Gimbal for a disk drive's slider, 10,000,000 a year.

Datum: the tip of a dimple on the load beam, x outward, z toward the platter.
- The slider, 1.25 x 1 x 0.3 mm, is bonded on, centred over the dimple. A force of 25 mN passes through the dimple.
- It must pitch and roll by up to half a degree with very little resistance, yet not shift along or across.
- The load beam's face lies 0.06 mm behind the dimple's tip and slopes 0.65° away from the platter toward the root. It offers a flat at least 2.3 mm wide for welding from x -4.6 to -3.2.
- Total thickness under the slider counts: allow 0.06 mm.
- Clean air, no burrs, 5 to 60 °C.

The slider needs a tongue that rests on the dimple and is held only by something very soft. Both come from one piece of 0.05 mm spring stainless 301, photo-etched with a U-shaped window: a punch would leave burrs and twist arms this thin. Only the step is pressed.

The window leaves two side arms 0.1 mm wide and a tongue 1 mm wide, joined to them by a bar at the front. The arms are about 4 mm long. With their front ends free to shift, their pitch stiffness would be EI/L = 0.40/4.05 = 0.1 N mm per radian. The dimple makes the tongue turn about its tip, 0.85 mm behind those ends, which doubles it to 0.2. Half a degree therefore takes 0.0017 N mm, while 25 mN acting at the slider's end gives 0.016. Lengthwise the same arms are only pulled or pushed, so they hold the slider firmly. Across, they bend edgewise and give about 3.4 µm for each mN, the weaker side of this shape.

The root is 1.9 mm wide and is welded flat on the beam. A step between x -3.5 and -2.5 brings the arms 0.10 mm forward, which makes up the dimple's height and the beam's slope, so the tongue lies level on the dimple.

The part in CadQuery (millimetres):

```python
"""Flexure. The gimbal: its root is welded to the beam, and two thin arms carry the slider's tongue against the dimple."""

from math import radians, tan
import cadquery as cq

BEAM_ANGLE = 0.65
DIMPLE_H = 0.06
FLEXURE_T, FLEXURE_X, FLEXURE_W, FLEXURE_STEP_X = 0.05, (-4.2, 1.1), 1.9, (-3.5, -2.5)
FLEXURE_WINDOW = [(-3.2, 0.85), (0.85, 0.85), (0.85, 0.5), (-0.65, 0.5)]  # one side; it leaves two arms and the slider's tongue


def mirrored(side):
    """The corners of an outline that is symmetric about x, from those of one side."""
    return [*[(x, -y) for x, y in side], *reversed(side)]


def stepped(flat, side, t):
    """Foil of that outline, whose underside follows the points (x, z)."""
    foil = (
        cq.Workplane("XZ")
        .polyline([*side, *[(x, z + t) for x, z in reversed(side)]])
        .close()
        .extrude(2, both=True)
    )
    return foil.intersect(cq.Workplane("XY", origin=(0, 0, -1)).placeSketch(flat).extrude(2))


def flexure_flat():
    window = mirrored(FLEXURE_WINDOW)
    return (
        cq.Sketch()
        .push([(sum(FLEXURE_X) / 2, 0)])
        .rect(FLEXURE_X[1] - FLEXURE_X[0], FLEXURE_W)
        .reset()
        .vertices()
        .fillet(0.2)
        .reset()
        .polygon([*window, window[0]], mode="s")
    )


def beam_face(x):
    """The height of the load beam's face, from its dimple's tip."""
    return x * tan(radians(BEAM_ANGLE)) - DIMPLE_H


root, step = FLEXURE_STEP_X

result = stepped(flexure_flat(), [(-5, beam_face(-5)), (root, beam_face(root)), (step, 0), (2, 0)], FLEXURE_T)
```
